Please design the rotating outer shell of a drone's lift motor. It joins the magnet ring to the shaft and the propeller, and should help to cool the windings, which lose about 0.5 kW in hover.

Heights are from the pod's top face, on which the motor stands.
- Magnet ring: steel-backed, 141.9 mm outside, from 6.5 to 35.5 high, 435 g, bonded in.
- Windings: reach 39.5 high.
- Shaft: 20 mm pilot above a 49 mm flange whose top is at 44, with four M6 threads on a 36 mm circle.
- Propeller hub: its flat underside is at 48; its screws pass through the shell into the shaft's flange.

Torque peaks at 35 N m and thrust at 530 N, at up to 2,300 rpm. Air can enter from below, through the motor. Rain falls from above. 480 a year.

Everything about the bell is round except its air passages, so it is turned from 6061-T6 and then milled. The magnet ring brings its own steel, which leaves the bell free to be light.

The skirt is 146 mm outside and 142 inside, with a 1 mm shoulder that sets the ring's height. It stops 4 mm above the pod, and air enters there. Under the crown, eight pockets leave vanes 3 mm thick that work as a fan. They throw the air out through a groove just below the crown's edge. The crown itself stays closed, 2 mm thick over the pockets, so rain is kept off the windings. The vanes start at 40.5 mm, 1 mm above the windings.

At the groove only the vanes join skirt and crown. They share 35 N m at about 70 mm radius, or 63 N each. In the middle, 4 mm of solid metal is clamped between shaft flange and hub, so thrust doesn't pass through the thin parts.

CAD program (CadQuery, mm):

```python
"""Motor bell."""

from math import cos, pi, sin
import cadquery as cq

CLEAR = {3: 3.4, 4: 4.5, 5: 5.5, 6: 6.6, 8: 9}
BEARING_BORE = 20
STATOR_Z = (7, 35)
BELL_D, BELL_BORE, BELL_Z, BELL_TOP, CROWN_T = 146, 142, (4, 44), 48, 2
VANES, VANE_T, VANE_Z, FAN_R, FAN_CORNER = 8, 3, 40.5, (27, 69.5), 5.5  # the crown's underside is a fan: it draws air in under the skirt, and up through the motor
OUTLET_Z, OUTLET_R = (41, 45), 67  # the air leaves by the groove under the crown's edge
FLANGE_D = 49
HUB_PCD = 36


def shaft(d, z0, z1, lead=0.5):
    """A diameter between two heights, with a lead-in at each end; negative for a bore."""
    return [(d - 2 * lead, z0), (d, z0 + abs(lead)), (d, z1 - abs(lead)), (d - 2 * lead, z1)]


MAGNET_Z = (STATOR_Z[0] - 0.5, STATOR_Z[1] + 0.5)
BELL_OUTSIDE = [*shaft(BELL_D, *BELL_Z, 0.4)[:2], *shaft(BELL_D, BELL_Z[0], BELL_TOP, 1.5)[2:]]
BELL_INSIDE = [*shaft(BELL_BORE, *BELL_Z, -0.4)[:2], (BELL_BORE, MAGNET_Z[1]), (BELL_BORE - 2, MAGNET_Z[1]), (BELL_BORE - 2, VANE_Z), (FLANGE_D + 1, VANE_Z), (FLANGE_D + 1, BELL_Z[1]),
               (BEARING_BORE, BELL_Z[1]), (BEARING_BORE, BELL_TOP)]


def fan_pocket():
    """The room between two vanes, about the X axis."""
    half = pi / VANES
    apex = VANE_T / 2 / sin(half)
    height = BELL_TOP - CROWN_T - VANE_Z
    plane = cq.Workplane("XY", origin=(0, 0, VANE_Z))
    wedge = (
        plane.polyline([(-apex, 0), *((-apex - BELL_D * cos(half), s * BELL_D * sin(half)) for s in (-1, 1))])
        .close()
        .extrude(height)
    )
    return plane.circle(FAN_R[1]).circle(FAN_R[0]).extrude(height).intersect(wedge).edges("|Z").fillet(FAN_CORNER)


bell = (
    cq.Workplane("XZ")
    .polyline([(d / 2, z) for d, z in [*BELL_OUTSIDE, *BELL_INSIDE[::-1]]])
    .close()
    .revolve(360, (0, 0, 0), (0, 1, 0))
)
bell = (
    bell.faces(">Z")
    .workplane(origin=(0, 0, BELL_TOP))
    .polarArray(HUB_PCD / 2, 45, 360, 4)
    .hole(CLEAR[6])
)

pocket = fan_pocket()
for k in range(VANES):
    bell = bell.cut(pocket.rotate((0, 0, 0), (0, 0, 1), 360 * k / VANES))

outlet = (
    cq.Workplane("XY", origin=(0, 0, OUTLET_Z[0]))
    .circle(BELL_D)
    .polygon(VANES, 2 * OUTLET_R / cos(pi / VANES))
    .extrude(OUTLET_Z[1] - OUTLET_Z[0])
    .rotate((0, 0, 0), (0, 0, 1), 180 / VANES)
)

result = bell.cut(outlet)
```
